We need the pinion that takes the drive from a gear motor's first, helical wheel and passes it on at 2.5:1. It runs both ways at about 660 rpm on a fixed, hardened 5 m6 axle.

Positions are from the face of the output-side thrust washer:
- **Helical wheel:** steel, pressed on from 6 to 12 mm, and turning with the pinion. Its hole has 16 straight tooth spaces of module 0.7, shift +0.4, with 0.04 mm of room on each flank. The hole is 12.4 mm across the spaces and 10.2 mm between them.
- **Driven wheel:** 40 straight 20° teeth, module 0.7, shift -0.4, from 0.5 to 5 mm, on an axle 19.6 mm away.
- **Motor-side thrust washer:** face at 12.2 mm. Both washers are 9 mm across.

The torque is 0.51 Nm at the gearbox's full load. The helix also pushes the wheel along the axle with 15 N, either way. The gears are greased once, for life. Volume: 5,000 a year.

A 40-tooth mate and 2.5:1 give 16 teeth. I run the same teeth through the full 12 mm, so the last 6 mm serve as the spline for the helical wheel. No key is needed, and a keyway would cut into the 2.5 mm of metal between tooth root and bore.

One straight section is easy to press, so the part is sintered steel. It is hardened, and the bore is then honed to 5.05 mm.

Under the wheel the tooth tips are ground from 13.16 to 12.42 mm. They are then 0.02 mm tight in the wheel's 12.4 mm hole and centre it, while the flanks only carry torque. The 0.37 mm step left on the tips stops the wheel in one direction; the press fit has to hold the 15 N in the other.

The tooth force is 510 / 5.6 = 91 N. Over 4.5 mm of face at module 0.7 that is 29 MPa before the tooth-form factor. Between the washers 0.2 mm of play remains.

The model, in CadQuery:

```python
"""First pinion."""

from math import acos, atan, cos, degrees, pi, radians, sin, tan
import cadquery as cq

STAGES = [(0.5, 12, 48, 20), (0.7, 16, 40, 0), (0.8, 14, 35, 0), (0.8, 15, 36, 0)]  # module, pinion, wheel, helix
PINION_W, WHEEL_W = (6, 6, 7.5, 12), (6, 4.5, 6, 10)
SHIFT, BACKLASH = 0.4, 0.04  # plus on pinions and minus on wheels; off each tooth
GEAR_BORE = 5.05
SPLINE_D = 12.4
SPLINE_GRIP = 0.02


def polar(r, angle):
    return r * cos(radians(angle)), r * sin(radians(angle))


def tip_d(stage, pinion):
    m, z1, z2, helix = STAGES[stage]
    return m * ((z1 if pinion else z2) / cos(radians(helix)) + 2 + 2 * (SHIFT if pinion else -SHIFT))


def gear_outline(stage, pinion, backlash=BACKLASH):
    """The pinion or the wheel of a stage: 20 degree involute teeth with round roots."""
    m, z1, z2, helix = STAGES[stage]
    z, shift = (z1, SHIFT) if pinion else (z2, -SHIFT)
    lean, pressure = radians(helix), radians(20)
    across = atan(tan(pressure) / cos(lean))
    pitch, tip = m * z / 2 / cos(lean), tip_d(stage, pinion) / 2
    base, root = pitch * cos(across), tip - 2.25 * m
    half = (pi / 2 + 2 * shift * tan(pressure) - backlash / m) / z + tan(across) - across
    foot = max(base, root + 0.3 * m)
    radii = [foot + (tip - foot) * k for k in (0, 0.15, 0.4, 0.7, 1)]
    flank = [(r, degrees(half - tan(acos(base / r)) + acos(base / r))) for r in radii]
    outline = cq.Workplane("XY").moveTo(*polar(foot, -flank[0][1]))
    for at in (360 * k / z for k in range(z)):
        rise = [polar(r, at - a) for r, a in flank]
        fall = [polar(r, at + a) for r, a in reversed(flank)]
        outline = (
            outline.spline(rise[1:], includeCurrent=True)
            .threePointArc(polar(tip, at), fall[0])
            .spline(fall[1:], includeCurrent=True)
            .threePointArc(polar(root, at + 180 / z), polar(foot, at + 360 / z - flank[0][1]))
        )
    return outline.close()


def make_ring(bore, outside, length):
    return cq.Workplane("XY").circle(outside / 2).circle(bore / 2).extrude(length)


bore = GEAR_BORE
ground = True

pinion = (
    gear_outline(1, True)
    .extrude(PINION_W[1] + WHEEL_W[0])
    .faces(">Z")
    .workplane(origin=(0, 0, 0))
    .hole(bore)
)
if ground:  # the tips centre the first wheel, and their step stops it
    pinion = pinion.cut(
        make_ring(SPLINE_D + SPLINE_GRIP, 2 * SPLINE_D, WHEEL_W[0]).translate((0, 0, PINION_W[1]))
    )

result = pinion
```
